A gas torch on a robot is lit by a small pilot burner beside it. This part joins the pilot's collar to the torch's clamp. Seen from behind, y to the left and z up, in mm; datum: the clamp's lower thread.
- Clamp: flat front face with M4 threads, 7 deep, at (0, 0) and (0, 12).
- Collar: flat face in the same plane, M4 threads, 8 deep, at (-53.6, -18.5) and (-45.9, -14.0). This sets the pilot's 30° lean.
- The clamp's ear stands forward of the plane from y = 8 leftward. A 4.2 mm fillet at its root ends the flat face at y = 3.8.
- Pilot, valve and hose end weigh about 0.3 kg. The hose may pull 5 N forward, 172 above the datum.
- Radiant heat from below, water spray.
- Six a year.

Both seats lie in one plane, so a flat plate will do: laser-cut aluminium with drilled holes, one chamfered edge and no bends. The hole pattern sets the pilot's lean, but the play in the 4.5 mm holes lets it turn by up to 3.2° either way at the collar and 2.4° at the clamp, so set it to 30° before tightening the screws.

The hose pull decides the thickness. At the collar, 5 N acts about 190 mm above the holes, which is 0.95 N m across the plate. The arm is 14 mm wide with a 4.5 mm hole, so 9.5 mm works there: 950/(9.5 x 6²/6) = 17 MPa at 6 mm thick. An M4 x 12 screw then reaches 6 mm into either thread, short of the bottom.

At the torch end a 23 x 24 mm pad covers both clamp threads and stays 3.5 mm from the ear's side. With a square edge it wouldn't seat flat, though: the edge would run 0.7 mm onto the fillet at the ear's root, which is 0.06 mm high there. A 1 mm chamfer on the clamp's side of that edge ends the seat at y = 3.5, 0.3 mm short of the fillet. Between pad and arm the plate widens into a square set on its corner, with two spare 4.5 mm holes.

The part in build123d (millimetres):

```python
"""Pilot stay, drawn flat: x is the brief's y, y is its z, and z points forward from the seats.

The brief's datum lies at (-17, 166, 0).
"""

from math import sqrt
from build123d import *

SIDES = (1, -1)
CLEAR = {3: 3.4, 4: 4.5, 5: 5.5, 6: 6.6}
TORCH_X = 298
TORCH = Pos(TORCH_X, 0, 0)
CLAMP_Z = 160
CLAMP_H = 24
CLAMP_SCREW_ZS = (6, 18)
PILOT_LEAN = 30
PILOT = TORCH * Pos(5, -64, 104) * Rot(PILOT_LEAN, 0, 0)
BURNER_L = 46
COLLAR_T = 10
COLLAR_HOLE_YS = (16, 25)
COLLAR_Z = BURNER_L - COLLAR_T
STAY_T, STAY_ROOT_Y, STAY_ROOT_ZS, STAY_MID, STAY_HALF, STAY_LINK_W = 6, -17, CLAMP_SCREW_ZS, (-48, 174), 24, 14
STAY_HOLES = [(STAY_ROOT_Y, CLAMP_Z + z) for z in STAY_ROOT_ZS] + [tuple((PILOT * Pos(0, y, COLLAR_Z + COLLAR_T / 2)).position)[1:] for y in COLLAR_HOLE_YS]
STAY_SPARES = [(STAY_MID[0] + s * (STAY_HALF - 8), STAY_MID[1]) for s in SIDES]
PAD_EDGE, PAD_CHAMFER = STAY_ROOT_Y - 7 + 23 / 2, 1  # clears the fillet at the root of the clamp's ear

with BuildPart() as stay:
    with BuildSketch():
        with Locations(STAY_MID):
            RectangleRounded(STAY_HALF * sqrt(2), STAY_HALF * sqrt(2), 2, rotation=45)
        with Locations((STAY_ROOT_Y - 7, CLAMP_Z + CLAMP_H / 2)):
            RectangleRounded(23, CLAMP_H, 2)
        for far in (STAY_MID, STAY_HOLES[2]):
            SlotCenterPoint(tuple((Vector(far) + Vector(STAY_HOLES[3])) / 2)[:2], far, STAY_LINK_W)
        with Locations(*STAY_HOLES, *STAY_SPARES):
            Circle(CLEAR[4] / 2, mode=Mode.SUBTRACT)
    extrude(amount=STAY_T)
    with Locations(Pos(PAD_EDGE - PAD_CHAMFER, CLAMP_Z + CLAMP_H / 2, 0) * Rot(0, 135, 0)):  # cuts the chamfer on the clamp's side
        Box(4 * PAD_CHAMFER, CLAMP_H, PAD_CHAMFER, align=(Align.CENTER, Align.CENTER, Align.MIN), mode=Mode.SUBTRACT)

result = stay.part
```
